- Job: holds a robot's wheel axle in the hull's side and carries the drive's reducer on its inner end.
- Datum: the reducer's face, z outward along the axle.
- Reducer: 50 mm pilot 3 mm high, four M5 threads on a 70 mm circle at 45°.
- Axle: two bearings 25 × 47 × 12 at z 9 to 21 and 38 to 50; a 24 mm track for a 40 × 7 shaft seal, which must be changeable from outside.
- Hull side: inner face at z 22, 8.6 mm thick, with a 58.2 mm bore in its inner 6.35 mm and four 9 mm holes at ±39.8 along and ±23 up. Screws come from outside.
- Load: 785 N upward at z 75; 46 N m of drive torque reaction.
- Room: the hull's floor is 64 mm below the axis.
- Water and grit outside, -20 to +40 °C.
- 400 a year.

Reducer and axle share one keyed joint, so their seats must run true to each other. I turn the housing from 6061 bar in two chuckings; the second bores the reducer's pilot and the bearing seat together.

The flange is 110 mm across and 22 mm thick, threaded M8 right through. A 58 mm nose passes the hull and ends at z 60. An O-ring groove on it lies inside the plate's bore. The seal's pocket opens outward.

The wheel puts 785 × 60/29 = 1.6 kN on the outer bearing, about a quarter of its static rating. The wall round it is 5.5 mm, and 3.6 mm under the O-ring.

Both bearings slide into one 47.02 mm bore against a lip, with a circlip groove behind. Aluminium shrinks more than steel, so a press fit would pinch the rings at -20 °C; retaining compound holds them instead. The reducer's screw heads sink into 9.5 mm pockets, 2 mm clear of the hull's face.

The model, in FreeCAD:

```python
"""Bearing housing."""

import math

import FreeCAD as App
import Part
from FreeCAD import Vector

CLEAR = {3: 3.4, 4: 4.5, 5: 5.5, 6: 6.6, 8: 9}
RACE = 47
WIDE = 12
NEST = RACE + 0.02
LIP = 41
CLIP_D, CLIP_W = 49.5, 2  # groove for a bore circlip DIN 472 47 x 1.75
SEAL_D = 40
SEAL_W = 7
SEAL_STOP = 34
HOUSING_D, HOUSING_T, NOSE_D, NOSE_L, HOUSING_PCD, HOUSING_ANGLE = 110, 22, 58, 60, 92, 30
GEAR_PILOT = 50
GEAR_PCD = 70
AXLE_RACES = (9, 38)
SIGNS = (-1, 1)
QUARTERS = [(sx, sy) for sy in SIGNS for sx in SIGNS]


def ring(radius, count, start=0):
    return [(radius * math.cos(math.radians(start + 360 * k / count)), radius * math.sin(math.radians(start + 360 * k / count))) for k in range(count)]


def corners(x, y):
    return [(sx * x, sy * y) for sx, sy in QUARTERS]


HOUSING_HOLES, GEAR_HOLES = corners(*ring(HOUSING_PCD / 2, 1, HOUSING_ANGLE)[0]), ring(GEAR_PCD / 2, 4, 45)


def broken(points):
    """An outline whose corners (r, z, c) are chamfered by c."""
    out = []
    for before, here, after in zip(points[-1:] + points[:-1], points, points[1:] + points[:1]):
        if len(here) == 2:
            out.append(here)
            continue
        for other in (before, after):
            part = here[2] / math.dist(here[:2], other[:2])
            out.append((here[0] + (other[0] - here[0]) * part, here[1] + (other[1] - here[1]) * part))
    return out


def turned(section):
    """Revolves a half section (r, z) about z."""
    points = [Vector(r, 0, z) for r, z in broken(section)]
    half = Part.Face(Part.makePolygon(points + points[:1]))
    return half.revolve(Vector(0, 0, 0), Vector(0, 0, 1), 360)


def rod(d, z0, z1, at=((0, 0),)):
    return [Part.makeCylinder(d / 2, z1 - z0, Vector(x, y, z0)) for x, y in at]


RACE_END = AXLE_RACES[1] + WIDE + 0.1
SEAL_Z = NOSE_L - SEAL_W  # the seal is changed from outside
GEAR_SPOT, GEAR_SEAT = 9.5, 15  # under the heads of the reducer's screws
NOSE_GROOVE = (NOSE_D / 2 - 1.85, HOUSING_T + 1.7, HOUSING_T + 5)
HOUSING_SECTION = [(GEAR_PILOT / 2, 0, 0.5), (HOUSING_D / 2, 0, 1), (HOUSING_D / 2, HOUSING_T, 1), (NOSE_D / 2, HOUSING_T),
                   (NOSE_D / 2, NOSE_GROOVE[1]), NOSE_GROOVE[:2], NOSE_GROOVE[::2], (NOSE_D / 2, NOSE_GROOVE[2]), (NOSE_D / 2, NOSE_L, 1), (SEAL_D / 2, NOSE_L, 0.5), (SEAL_D / 2, SEAL_Z), (SEAL_STOP / 2, SEAL_Z),
                   (SEAL_STOP / 2, RACE_END + 1), (LIP / 2, RACE_END + 1), (LIP / 2, RACE_END),
                   (NEST / 2, RACE_END), (NEST / 2, AXLE_RACES[0]), (CLIP_D / 2, AXLE_RACES[0]), (CLIP_D / 2, AXLE_RACES[0] - CLIP_W), (NEST / 2, AXLE_RACES[0] - CLIP_W), (NEST / 2, 4, 0.5), (GEAR_PILOT / 2, 4)]

housing = turned(HOUSING_SECTION)
housing = housing.cut(rod(8, 0, HOUSING_T, HOUSING_HOLES))
housing = housing.cut(rod(CLEAR[5], 0, GEAR_SEAT, GEAR_HOLES))
housing = housing.cut(rod(GEAR_SPOT, GEAR_SEAT, HOUSING_T, GEAR_HOLES))

result = housing
Part.show(result)
```
